Under each motor of a drone hangs its speed controller, and we need the plate that carries it. It closes the underside of a metal frame, whose middle is open. From the motor's axis, with x outwards, the frame runs from x = -35 to 36 and is 52 mm wide, 24 mm at its outer end. M3 threads are at (-28, ±17) and (29, ±13). The arm's collar reaches 7.5 mm below the seat at x = -35.

The controller measures 41 x 26 x 9 mm, weighs 26 g, and lies between x = -16 and x = 25. A 7 g power plug lies under it. Both are to be held by one common cable tie, 3 x 1 mm, at x = 10.

Two 3.5 mm power leads and a 1.6 mm signal lead leave the arm inside the frame, and must come down inboard of the controller. They are threaded with plugs about 9 mm across. Thirty plates a year.

With only 33 g to hold, strength doesn't set the thickness. I take 2 mm G10 sheet, which insulates the controller from the metal frame and is routed to shape with its holes in one go.

The outline follows the frame, and ends 0.5 mm short of the collar so that the plate lies flat. Four 3.4 mm holes match the frame's threads.

For the leads there is a 12 mm hole at x = -23. It lets the 9 mm plugs through and ends 1 mm before the controller, so the leads turn down freely.

The tie passes through two slots, 7 x 2.4 mm, centred 13.5 mm either side of the axis. That is the controller's half width plus half the tie's thickness, so the tie runs straight up its flanks and grips it without slanting. Above the plate it crosses the frame's open middle, where nothing is in its way.

CAD program (build123d, mm):

```python
"""Controller plate."""

from build123d import *

M3_CLEAR = 3.4
PLATE_T = 2
COLLAR_TO = -35
COLLAR_LUG = 20
FRAME_CORNERS = [(COLLAR_TO, COLLAR_LUG), (-24, 26), (20, 26), (36, 12)]
FRAME_R = 5
FRAME_SCREWS = [(x, s * y) for x, y in ((-28, 17), (29, 13)) for s in (-1, 1)]
PLATE_SETBACK = 0.5
LEAD_HOLE_X, LEAD_HOLE_D, TIE_X, TIE_W, TIE_T = -23, 12, 10, 3, 1
ESC_SIZE = (41, 26, 9)


def both_sides(points):
    """The outline that is symmetric about x, from the points on its +y side."""
    return [(x, -y) for x, y in points] + [(x, y) for x, y in reversed(points) if y]


def frame_outline(setback=0.0):
    """The plan of the frame, shortened at the collar's end by the setback."""
    with BuildSketch() as plan:
        Polygon(*both_sides([(COLLAR_TO + setback, COLLAR_LUG), *FRAME_CORNERS[1:]]), align=None)
        fillet([v for v in plan.vertices() if v.X > COLLAR_TO + 1], FRAME_R)
    return plan.sketch


with BuildPart() as part:
    extrude(frame_outline(PLATE_SETBACK), PLATE_T)
    with Locations(*FRAME_SCREWS):
        Hole(M3_CLEAR / 2)
    with Locations((LEAD_HOLE_X, 0)):
        Hole(LEAD_HOLE_D / 2)
    with BuildSketch(), Locations(*[(TIE_X, s * (ESC_SIZE[1] + TIE_T) / 2) for s in (-1, 1)]):
        SlotOverall(TIE_W + 4, 2.4)
    extrude(amount=PLATE_T, mode=Mode.SUBTRACT)

result = part.part
```
